Behind each glowing ear of a robot's head lies a floor that carries a small light board. Distances are outward from the face on which the ear's ring stands.

- Ring: Ø84 outside with a 2 mm wall, glued to this part's rim.
- Light board: Ø50, 1.6 mm thick, with its back at 3 mm. Two 3.2 mm holes lie 22 mm apart across the middle.
- The board's two plugs are on its back, 4 mm to either side of the middle, on a line square to the holes. Their leads come from inside the head.
- It must be possible to change the board from outside, a few times over the years.
- Free depth on the inner side: 50 mm.
- No load but the board and the hand that plugs it in. 240 a year.

A disc of Ø84 matches the ring, and 2.5 mm is enough for a floor that bears nothing. What decides the rest is the board.

It stands on two Ø7 posts, 22 mm apart, that hold it 3 mm up. The screws are 2.9 x 9.5 mm tapping screws. Through the board they reach 7.9 mm, more than floor and post height together, so the posts are 9 mm long and run on 3.5 mm behind the disc. Each has a 2.2 mm hole right through. Metal inserts would outlast plastic threads, but for a board changed now and then the screws hold well enough in nylon.

A window of 14 x 20 mm between the posts lets both plugs and their leads through.

Posts on both sides of a thin disc would need a two-part mould. Sintered in PA12 they cost nothing extra, and the plate stays unpainted because it lies hidden behind the ear.

CAD program (FreeCAD, mm):

```python
"""Ear plate."""

import FreeCAD as App
import Part
from FreeCAD import Vector

SIDES = (-1, 1)  # left, right
PRINT_WALL = 2.5
EAR_D = 84
LAMP_HOLES = 22
LAMP_BOSS = 3


def bosses(places, d, depth):
    return [Part.makeCylinder(d / 2, depth, p - Vector(0, 0, depth)) for p in places]


def lamp_posts(body):
    """Two posts for an LED board, and the window for its plugs."""
    posts = [Vector(i * LAMP_HOLES / 2, 0, LAMP_BOSS) for i in SIDES]
    body = body.fuse(bosses(posts, 7, 9)).removeSplitter()
    window = Part.makeBox(14, 20, 4, Vector(-7, -10, -4))
    return body.cut(bosses(posts, 2.2, 9) + [window])


plate = Part.makeCylinder(EAR_D / 2, PRINT_WALL, Vector(0, 0, -PRINT_WALL))
plate = lamp_posts(plate)

result = plate.removeSplitter()
Part.show(result)
```
